A lever's head lies 6 mm lower than the rest of its 1.5 mm sheet, so a flat stripper plate can't reach it. This pad, carried by the 25 mm thick stripper, holds the head down while its flanges are bent.

From the station's datum, the sheet ramps down at 30° from y = 55, and the head's far edge lies at y = 119 to 124. Below y = 82 its sheet begins only at about x = 67, and a hole 6 mm wide and 12 mm long in y lies in it at x = 67, y = 100. Two bending tools pass beside the pad. One reaches x = 50.95 between y = 75 and 97; the other reaches x = 36.95 between y = 97 and 125. The head lies on the +x side of both. At worst the stripper's whole spring force, 28.7 kN, rests on one pad, 40 times a minute, on oily sheet. Three are needed a year.

The pad has to reach 6 mm below the stripper and press close to the bends. It is 14 mm high: 8 mm sits in a seat in the stripper, which takes side loads, and 6 mm stands out.

Its outline steps round the two tools. The edge is at x = 55 beside the first and x = 39 beside the second, so it clears them by about 4 mm and 2 mm. Toward the ramp its face slopes at 30° too, set back 1 mm so that it doesn't press on the step.

About 1,750 mm² of flat face is left. Some 170 mm² of it overhangs the head's edges and 64 mm² lies over the hole, so about 1,500 mm² bears: 28,700 / 1,500 = 19 N/mm², which won't mark the sheet.

Two M5 threads take screws from the stripper's back, so no head lies in the pressing face. For their sake the steel is 42CrMo4, tapped soft and hardened only to 40 HRC. Face and outline are wire cut afterwards, to fit the seat.

The model, in FreeCAD:

```python
"""Head pad. Stands out of the stripper and holds the joggled head down."""

import math
import FreeCAD as App
import Part
from FreeCAD import Vector

STRIP_T = 1.5
PITCH = 108
JOGGLE_Y = 55
JOGGLE_DROP = 6
JOGGLE_ANGLE = 30
JOGGLE_R = 3
DIE_T = 35
PLATE_Y = 228
HEAD_PAD = [(62, 61), (84, 61), (84, 121), (39, 121), (39, 103), (55, 103), (55, 76), (62, 72)]
HEAD_PAD_SEAT = 8
HEAD_PAD_R = 3
HEAD_PAD_SCREWS = [(70, 84), (70, 109)]
HEAD_PAD_SHIFT = 1  # its ramp stays clear of the joggle


def profile(corners, radius=0):
    """The face inside corners (x, y) or (x, y, radius)."""
    points = [Vector(c[0], c[1], 0) for c in corners]
    radii = [(*c, radius)[2] for c in corners]
    starts, ends, arcs = [], [], []
    for i, (p, r) in enumerate(zip(points, radii)):
        a = (p - points[i - 1]).normalize()
        b = (points[(i + 1) % len(points)] - p).normalize()
        half = a.getAngle(b) / 2
        start = p - a * (r * math.tan(half))
        end = p + b * (r * math.tan(half))
        starts.append(start)
        ends.append(end)
        if r:
            middle = p + (b - a).normalize() * (r / math.cos(half) - r)
            arcs.append(Part.Arc(start, middle, end).toShape())
        else:
            arcs.append(None)
    edges = []
    for i, arc in enumerate(arcs):
        if arc:
            edges.append(arc)
        edges.append(Part.LineSegment(ends[i], starts[(i + 1) % len(starts)]).toShape())
    return Part.Face(Part.Wire(edges))


def bores(shape, places, d, z0, z1):
    for x, y in places:
        shape = shape.cut(Part.makeCylinder(d / 2, abs(z1 - z0), Vector(x, y, min(z0, z1))))
    return shape


def joggle_waste(level, upper, shift=0):
    """What the joggle takes, in y and z, from a lower steel whose face is at level, or from an upper one."""
    first, second = (JOGGLE_R + STRIP_T, JOGGLE_R) if upper else (JOGGLE_R, JOGGLE_R + STRIP_T)
    y0 = JOGGLE_Y + shift + first * math.tan(math.radians(JOGGLE_ANGLE / 2))
    y1 = y0 + JOGGLE_DROP / math.tan(math.radians(JOGGLE_ANGLE))
    far = level + (-DIE_T if upper else DIE_T)
    return [(-PLATE_Y, level), (y0, level, first), (y1, level - JOGGLE_DROP, second), (PLATE_Y, level - JOGGLE_DROP), (PLATE_Y, far), (-PLATE_Y, far)]


def cut_along_x(shape, section):
    face = profile(section)
    face.Placement = App.Placement(
        Vector(-2 * PITCH, 0, 0),
        App.Rotation(Vector(0, 1, 0), Vector(0, 0, 1), Vector(1, 0, 0)),
    )
    return shape.cut(face.extrude(Vector(4 * PITCH, 0, 0)))


height = JOGGLE_DROP + HEAD_PAD_SEAT
pad = profile(HEAD_PAD, HEAD_PAD_R).extrude(Vector(0, 0, height))
pad = cut_along_x(pad, joggle_waste(JOGGLE_DROP, upper=True, shift=HEAD_PAD_SHIFT))
pad = bores(pad, HEAD_PAD_SCREWS, 5, 0, height)

result = pad.removeSplitter()
Part.show(result)
```
